A scanner's circular track comes in four quarters that latch together by hand. This block sits on top of one quarter's end and receives two locating pins from the next quarter.

Measure x from the joint plane back into the quarter, y across the track from the latch's centreline, and z up from the plate.

- Pins: 5 mm diameter, at y = ±19 and z = 8.5, reaching 10 mm past the joint.
- The latch's wire loop, 28 mm wide over its 5 mm wire, crosses the joint with its axis at z = 9. It must pass freely.
- The latch pulls the two faces together with up to 2,500 N.
- The latch's keeper starts at x = 19.
- The track plate is 6 mm aluminium.
- Joints must close without jamming, and get wet.
- Twelve a year.

The loop has to pass through the middle and the pins sit either side of it, so the block becomes a U: two cheeks 14 mm high with a 29 mm gap, over a 4.5 mm web. I mill it from 6061 and have it anodised, as the joints get wet; the sizes of the pin holes and the dowel's hole apply after anodising.

The cheeks and the web's end meet the other block. With the pin holes taken off, the face is about 330 mm², so 2,500 N presses it with only 8 MPa.

Two round holes would jam on any error in the pins' spacing. One hole is therefore reamed to 5.03 mm and places the joint. The other is a slot, 6 mm across the track and 5.05 high, which only sets the height. It is 12 mm deep for a 10 mm pin.

Two M4 screws through the web hold the block, and a 4 mm dowel between them keeps its place on the plate. The screws need button heads: these are 2.2 mm high and clear the loop's wire by about 0.8 mm, where a 4 mm cap head would foul it. The keeper pulls on the plate, so where only the blocks meet, the 2,500 N goes back into the plate through the dowel and the screws' grip. Even alone, the dowel would carry it at 2,500 / 12.6 = 200 MPa in shear, and a stainless one breaks at 300 or more. At 18 mm long the block stops 1 mm short of the keeper.

The part in OpenSCAD (millimetres):

```openscad
// Socket block. x = 0 is the joint plane, but here x points toward the next quarter, so the block lies at minus x; +y points to the ring's centre.

$fn = 96;

JOINT_L = 18;
JOINT_W = 47;
JOINT_H = 14;
JOINT_WEB = 4.5;
JOINT_GAP = 29;
JOINT_DOWEL_Y = 19;
JOINT_DOWEL_Z = 8.5;
JOINT_SCREW_Y = 7.5;
JOINT_STEP = 1;
JOINT_SLOT = [6, 5.05];  // the inner dowel only sets the height
JOINT_SLOT_DEEP = 12;
CLEARANCE = 4.5;  // M4
LEAD_IN = 0.3;
CORNER_R = 2;
eps = 0.01;

JOINT_SCREWS = [for (y = [-JOINT_SCREW_Y, JOINT_SCREW_Y]) [-JOINT_L / 2, y]];
BLOCK_DOWEL = [-JOINT_L / 2, 0];

// A through hole from the origin down along -z.
module drilled(d, depth) {
    translate([0, 0, -depth - eps])
        cylinder(d = d, h = depth + 2 * eps);
}

// An H7 hole with its lead-in.
module reamed(d, depth) {
    drilled(d, depth);
    translate([0, 0, -LEAD_IN])
        cylinder(r1 = d / 2, r2 = d / 2 + LEAD_IN + eps, h = LEAD_IN + eps);
}

// A round-ended slot along x.
module slot(length, width) {
    hull()
        for (side = [-1, 1])
            translate([side * (length - width) / 2, 0])
                circle(d = width);
}

module block_outline() {
    hull() {
        translate([-CORNER_R, -JOINT_W / 2])
            square([CORNER_R, JOINT_W]);
        for (side = [-1, 1])
            translate([-JOINT_L + CORNER_R, side * (JOINT_W / 2 - CORNER_R)])
                circle(r = CORNER_R);
    }
}

// On the track, dowelled to its arc; the latch's bail pulls between its cheeks.
module joint_block() {
    difference() {
        linear_extrude(JOINT_H)
            block_outline();

        translate([-JOINT_L - eps, -JOINT_GAP / 2, JOINT_WEB])
            cube([JOINT_L + 2 * eps, JOINT_GAP, JOINT_H - JOINT_WEB + eps]);

        for (side = [0, 1])
            mirror([0, side, 0])
                translate([-JOINT_L - eps, JOINT_DOWEL_Y, JOINT_H - JOINT_STEP])
                    cube([JOINT_L + 2 * eps, JOINT_W / 2 - JOINT_DOWEL_Y + eps, JOINT_STEP + eps]);

        for (at = JOINT_SCREWS)
            translate([at[0], at[1], JOINT_WEB])
                drilled(CLEARANCE, JOINT_WEB);

        translate([BLOCK_DOWEL[0], BLOCK_DOWEL[1], JOINT_WEB])
            reamed(4, JOINT_WEB);
    }
}

difference() {
    joint_block();

    translate([0, -JOINT_DOWEL_Y, JOINT_DOWEL_Z])
        rotate([0, 90, 0])
            reamed(5.03, JOINT_L);

    translate([-JOINT_SLOT_DEEP, JOINT_DOWEL_Y, JOINT_DOWEL_Z])
        rotate([90, 0, 90])
            linear_extrude(JOINT_SLOT_DEEP + eps)
                slot(JOINT_SLOT[0], JOINT_SLOT[1]);
}
```
